- Holds the glass prism that bends one light channel of a stereo microscope toward the eyepiece.
- Datum: the point where the channel's axis crosses the flat top of the lens frame. The axis leans 6° from square, to the right in one channel and to the left in the other.
- Frame: M2.5 threads 11.3 mm left and right of that point.
- Lens cell: 15 mm across, it stands 3.1 mm out of the frame at the same point and is screwed up or down for focus.
- Prism: about 5 g, with a 14 x 14 mm entry face square to the axis, 6.5 mm along it from the datum. Light needs a 10 mm opening.
- At alignment the prism must shift 0.2 mm and turn 1° either way, then stay.
- Inside a closed head, where bright surfaces would spoil the image.
- 6,000 a year, two in each microscope.

The prism has to sit directly above a lens cell that still moves, so the mount is a small bridge, 28 mm wide and 8 mm high. Its arch is 16.6 mm wide and 4.3 mm high, which leaves the cell 1.2 mm to rise.

That outline is the same all the way through, so it is extruded in 6063-T6 and sawn into 14 mm lengths. Only the prism's groove and the holes are cut afterwards. Black anodising stops reflections.

The groove's floor leans 6°, square to the light. It is 14.15 mm wide, so its walls keep the prism from twisting while it is glued. A 10 mm hole lets the light through.

The screw holes are 3.3 mm for M2.5 screws, which gives 0.4 mm of play each way for aiming. The shift takes 0.2 mm of it, and 1° of turn takes another 0.2 mm at 11.3 mm from the middle. Holes of 2.9 mm would allow either, but not both at once: a prism shifted the full 0.2 mm would have no turn left. With the screw at the edge of its hole, a 4.5 mm head would overlap the rim by only 0.2 mm on one side, so a black 5 mm washer goes under each head. It still clears the prism.

Front and back are alike, so turning the mount half round makes it lean the other way, and one part serves both channels.

The part in CadQuery (millimetres):

```python
"""Prism mount. Bridges the rear cell. Its groove seats and keys the bending prism; it is aimed within the play of its screws."""

from math import cos, radians, sin
import cadquery as cq

SIDES = (1, -1)  # right, left

TIP_Z = -62
WORKING = 86
LEAN = 6
PRISM_S = 163.4
PRISM = 14
MOUNT_W, MOUNT_H, MOUNT_ARCH, MOUNT_SCREW, PRISM_FIT = 28, 8, (16.6, 4.3), 11.3, PRISM + 0.15
SHELF_HIGH = (3.3, 8)

SEAT_S = PRISM_S - (SHELF_HIGH[1] - TIP_Z + WORKING) / cos(radians(LEAN))
PRISM_SEAT = cq.Plane(
    origin=(SEAT_S * sin(radians(LEAN)), 0, SEAT_S * cos(radians(LEAN))),
    xDir=(cos(radians(LEAN)), 0, -sin(radians(LEAN))),
    normal=(sin(radians(LEAN)), 0, cos(radians(LEAN))),
)
MOUNT_SECTION = [(s * x, z) for s in SIDES for x, z in [(MOUNT_ARCH[0] / 2, MOUNT_ARCH[1]), (MOUNT_ARCH[0] / 2, 0), (MOUNT_W / 2, 0), (MOUNT_W / 2, MOUNT_H)][::s]]

groove = cq.Workplane(PRISM_SEAT).rect(PRISM_FIT, 2 * PRISM).extrude(5)
light_hole = cq.Workplane(PRISM_SEAT).circle(10 / 2).extrude(-3)

mount = (
    cq.Workplane("XZ")
    .polyline(MOUNT_SECTION)
    .close()
    .extrude(PRISM / 2, both=True)
    .cut(groove)
    .cut(light_hole)
    .copyWorkplane(cq.Workplane("XY", origin=(0, 0, MOUNT_H)))
    .pushPoints([(s * MOUNT_SCREW, 0) for s in SIDES])
    .hole(3.3)  # 0.4 mm of play each way round M2.5 screws, for shift and turn together; 5 mm washers under the heads
)

result = mount
```
